The thumb of a prosthetic hand closes by driving itself round a fixed worm wheel. You are designing the housing that joins thumb, worm and pivot.

Datum: pivot axis, mid-width; x toward the worm, z along it, motor below.
- Thumb base: two cheeks of radius 8.8, 12.4 apart, holding a 3 mm pivot pin. The housing turns 60° between them.
- Fixed wheel: a toothed sector of 116°, radius 9.3, on a core of radius 2.6, y −2.9 to 4.1. The sector faces the worm at half travel. Its hub sits in a ring 19.2 × 1.8 at the +y side; a 6 × 3 bush takes the pin at −y.
- Worm: at x 12.4, 9.4 across; bushes 10 × 4 from z −15 and 6 × 3 from z 4.35.
- Motor plate: 2.5 mm thick, under z −15. M2 screws at y ±8 pass through housing and plate into the thumb.
- Thumb: it ends at z −1. Its pocket, 20.8 × 14.4 mm with round ends, surrounds the worm's axis below that. Toward the pivot the pocket is open: 12.4 mm wide for the lug, within a radius of 11.7 and, between pivot and worm, down to z −10.9; and 10.8 mm wide beyond that, down to z −15.5 or deeper, where the motor's two 1.6 mm leads pass too.

20 N on the pad gives 2.0 N m at the pivot. Dry indoor use, greased gears, 5 a year.

The pivot torque of 2.0 N m, taken at the wheel's 8.4 mm pitch radius, thrusts the worm with 240 N along its axis. The wall beside the worm carries this as a pull. The housing is therefore printed in solid ABS on its side, with the layers running along the worm. Printing alone would not hold the gear distance, so the seats for wheel and worm are milled afterwards.

The lug round the pivot is 12 mm wide, with 0.2 mm to each cheek. A foot of 20.4 × 14 mm drops into the thumb's pocket with 0.2 mm all round. Its ears are 8 mm thick and take the two M2 screws.

A gusset 10.4 mm wide joins the foot to the lug, where the load turns the corner. Between its screws the foot runs on upward into a rounded chin, which continues the thumb's outside over the worm. A window inside lets the wheel reach the thread.

The model, in build123d:

```python
"""Thumb cartridge."""

from build123d import *

M2_CLEAR = 2.2
PRESS = 0.03
LEAD_IN = 0.3
MODULE = 0.7
WHEEL_TEETH = 24
WORM_PITCH_D = 8
WORM_X = (MODULE * WHEEL_TEETH + WORM_PITCH_D) / 2
WORM_ROOM = 9.7
SMALL_BUSH = (3, 6, 3)
WORM_BUSH = (6, 10, 4)
TOP_BUSH_Z, BLOCK_BASE, BLOCK_TOP = 4.35, -15, 10.5
CUTTER_R = 1.6
BLOCK_W, CUP_D, CUP_FLOOR, CUP_FLAT, RING_D, RING_T = 12, 18.9, -3, -3.1, 19.2, 1.8
MOUNT_W = 14
MOUNT_SCREW = 8
MOUNT_END = 10.2
LUG_R = 11.3
THUMB_CHEEK_R = 8.8
THUMB_EAR_Z = -7
CHIN_Z = -0.7
GUSSET_W, GUSSET_TIP = 10.4, (0.5, -11)  # from the cartridge's foot to its lug, beside the thumb's leads
UP = (Align.CENTER, Align.CENTER, Align.MIN)


def side(y):
    """Plane for a sketch in x and z; extrude(dir=ACROSS) runs toward +y."""
    return Plane.XZ.offset(-y)


ACROSS = (0, 1, 0)


def rod(at, along, d, length, mode=Mode.ADD):
    with Locations(Plane(at, z_dir=along)):
        Cylinder(d / 2, length, align=UP, mode=mode)


def hole(at, along, d, depth):
    rod(at, along, d, depth, Mode.SUBTRACT)


def sink(at, along, d, depth):
    with Locations(Plane(at, z_dir=along)):
        Cone(d / 2, d / 2 - depth, depth, align=UP, mode=Mode.SUBTRACT)


def seat(at, along, d, depth):
    """A hole with a lead-in."""
    hole(at, along, d, depth)
    sink(at, along, d + 2 * LEAD_IN, 2 * LEAD_IN)


def slab(xs, ys, zs, mode=Mode.ADD):
    with Locations((min(xs), min(ys), min(zs))):
        Box(*(abs(b - a) for a, b in (xs, ys, zs)), align=Align.MIN, mode=mode)


def outline(points, plane=Plane.XY):
    return plane * Face(Wire.make_polygon([(u, v, 0) for u, v in points]))


def worm_seats():
    seat((WORM_X, 0, BLOCK_BASE), (0, 0, 1), WORM_BUSH[1], WORM_BUSH[2] + 0.5)
    hole((WORM_X, 0, BLOCK_BASE), (0, 0, 1), WORM_ROOM, TOP_BUSH_Z - BLOCK_BASE)
    hole((WORM_X, 0, BLOCK_BASE), (0, 0, 1), SMALL_BUSH[1] - PRESS, TOP_BUSH_Z + SMALL_BUSH[2] - BLOCK_BASE)


def cup_face():
    """The wheel's teeth swing in this; the wall at its flat side shuts them off from the gripping side."""
    with BuildSketch() as cup:
        Circle(CUP_D / 2)
        split(bisect_by=Plane.YZ.offset(CUP_FLAT))
        fillet(cup.vertices().group_by(Axis.X)[0], CUTTER_R)
    return cup.sketch


def drive_seats():
    """Cup for the wheel and bores for the worm; the wheel's hub and ring close the cup."""
    extrude(side(CUP_FLOOR) * cup_face(), amount=BLOCK_W, dir=ACROSS, mode=Mode.SUBTRACT)
    seat((0, BLOCK_W / 2, 0), (0, -1, 0), RING_D, RING_T)
    seat((0, -BLOCK_W / 2, 0), ACROSS, SMALL_BUSH[1] - PRESS, BLOCK_W)
    worm_seats()


with BuildPart() as cartridge:
    rod((0, -BLOCK_W / 2, 0), ACROSS, 2 * LUG_R, BLOCK_W)
    slab((0, WORM_X), (-BLOCK_W / 2, BLOCK_W / 2), (-BLOCK_TOP, BLOCK_TOP))
    with BuildSketch(Plane.XY.offset(BLOCK_BASE)) as barrel:
        with Locations((WORM_X, 0)):
            Rectangle(BLOCK_W, BLOCK_W)
        fillet(barrel.vertices().group_by(Axis.X)[-1], BLOCK_W / 2 - 0.2)
    extrude(amount=BLOCK_TOP - BLOCK_BASE)
    with BuildSketch(Plane.XY.offset(BLOCK_BASE)):
        with Locations((WORM_X, 0)):
            SlotOverall(2 * MOUNT_END, MOUNT_W, rotation=90)
    extrude(amount=THUMB_EAR_Z - BLOCK_BASE)
    with BuildSketch(Plane.XY.offset(THUMB_EAR_Z)):  # between its screws the foot runs on up to the chin
        with Locations((WORM_X, 0)):
            SlotOverall(2 * MOUNT_END, MOUNT_W, rotation=90)
            Rectangle(2 * MOUNT_END, BLOCK_W, mode=Mode.INTERSECT)
    extrude(amount=CHIN_Z - THUMB_EAR_Z)
    gusset = [(WORM_X, BLOCK_BASE), (WORM_X - MOUNT_W / 2, BLOCK_BASE), GUSSET_TIP, (WORM_X, THUMB_EAR_Z)]
    extrude(outline(gusset, side(-GUSSET_W / 2)), amount=GUSSET_W, dir=ACROSS)
    with BuildSketch(Plane.XY.offset(CHIN_Z)):  # the chin carries on the thumb's skin
        with Locations((WORM_X + 2.4, 0)):
            Circle(BLOCK_W / 2 - 0.1)
    with BuildSketch(Plane.XY.offset(BLOCK_TOP - 0.5)):
        with Locations((WORM_X + 0.8, 0)):
            Circle(BLOCK_W / 2 - 0.6)
    loft()
    for y in (-BLOCK_W / 2 - 5, BLOCK_W / 2):
        hole((0, y, 0), ACROSS, 2 * THUMB_CHEEK_R + 1, 5)
    drive_seats()
    slab((5, WORM_X), (CUP_FLOOR, BLOCK_W / 2 - RING_T), (THUMB_EAR_Z - 0.2, TOP_BUSH_Z), Mode.SUBTRACT)  # window between wheel and worm
    for s in (-1, 1):
        hole((WORM_X, s * MOUNT_SCREW, BLOCK_BASE), (0, 0, 1), M2_CLEAR, THUMB_EAR_Z - BLOCK_BASE)

result = cartridge.part
```
